- Carries five bulkhead connectors inside the end of a robot track, where the cabinet's cables plug in by hand.
- Stands on a steel cross tube, whose flat top is the datum z = 0; x from the track's centreline.
- Two connectors with M25 x 1.5 barrels (plug 27 mm across, nut 29 mm over flats) and three with M16 x 1.5 (plug 15 mm, nut 19 mm).
- Each barrel is 9 mm long and takes a 3 mm nut. The housings must be earthed through the panel.
- Fingers need 20 mm between plugs.
- Side walls at x = ±145. The robot's own leads pass from x = 50 to 140; a switch cable needs 15 mm along the other wall.
- Load: the pull of a hand on a plug. 60 a year.

Five plugs, fingers between them and a free lane on one side decide the layout. The panel runs from x = -122 to 48 and is 80 mm high.

The two large connectors sit 52 mm apart, which leaves 25 mm between plugs. The three small ones form a triangle, two at z = 30 and one at z = 62, with 21 mm between plugs. In one row they would need another 36 mm of width.

It is laser-cut from 4 mm S235. Panel and nut use 7 of the barrel's 9 mm. The sheet is stiff enough to stand on its welded lower edge when someone pulls a plug. The holes are 0.3 mm over the barrels. The seats round them are masked when the beam is painted, so the connectors earth on bare metal.

CAD program (build123d, mm):

```python
"""Socket panel. Here y points up and the cross tube's top lies at y = 85; the plugs screw on from the face at z = 0."""

from build123d import *

SOLE_T = 25
TUBE_R = 10
CROSS_H = 50
CROSS_TOP = SOLE_T + TUBE_R + CROSS_H
SOCKET_PLAY = 0.3
PANEL_T, PANEL_H, PANEL_FROM, PANEL_TO, PANEL_R = 4, 80, -122, 48, 8
BIG_SOCKETS, BIG_THREAD = [(-26, 115), (26, 115)], 25  # M23: power and brake, encoder; 20 or more stays free between plugs
SMALL_SOCKETS, SMALL_THREAD = [(-104, 115), (-68, 115), (-86, 147)], 16  # M12 A, IEC 61076-2-101


def rounded(corners):
    """A flat outline through (x, y) or (x, y, corner radius)."""
    with BuildSketch(mode=Mode.PRIVATE) as outline:
        with BuildLine():
            Polyline(*[c[:2] for c in corners], close=True)
        make_face()
        for x, y, radius in (c for c in corners if len(c) > 2):
            fillet(outline.vertices().sort_by_distance((x, y, 0))[0], radius)
    face = outline.sketch.face()
    return face if face.normal_at().Z > 0 else -face


with BuildPart() as panel:
    with BuildSketch():
        add(rounded([(PANEL_FROM, CROSS_TOP), (PANEL_TO, CROSS_TOP), (PANEL_TO, CROSS_TOP + PANEL_H, PANEL_R), (PANEL_FROM, CROSS_TOP + PANEL_H, PANEL_R)]))
    extrude(amount=PANEL_T)
    for spots, barrel in ((BIG_SOCKETS, BIG_THREAD), (SMALL_SOCKETS, SMALL_THREAD)):
        with Locations(*spots):
            Hole((barrel + SOCKET_PLAY) / 2)

result = panel.part
```
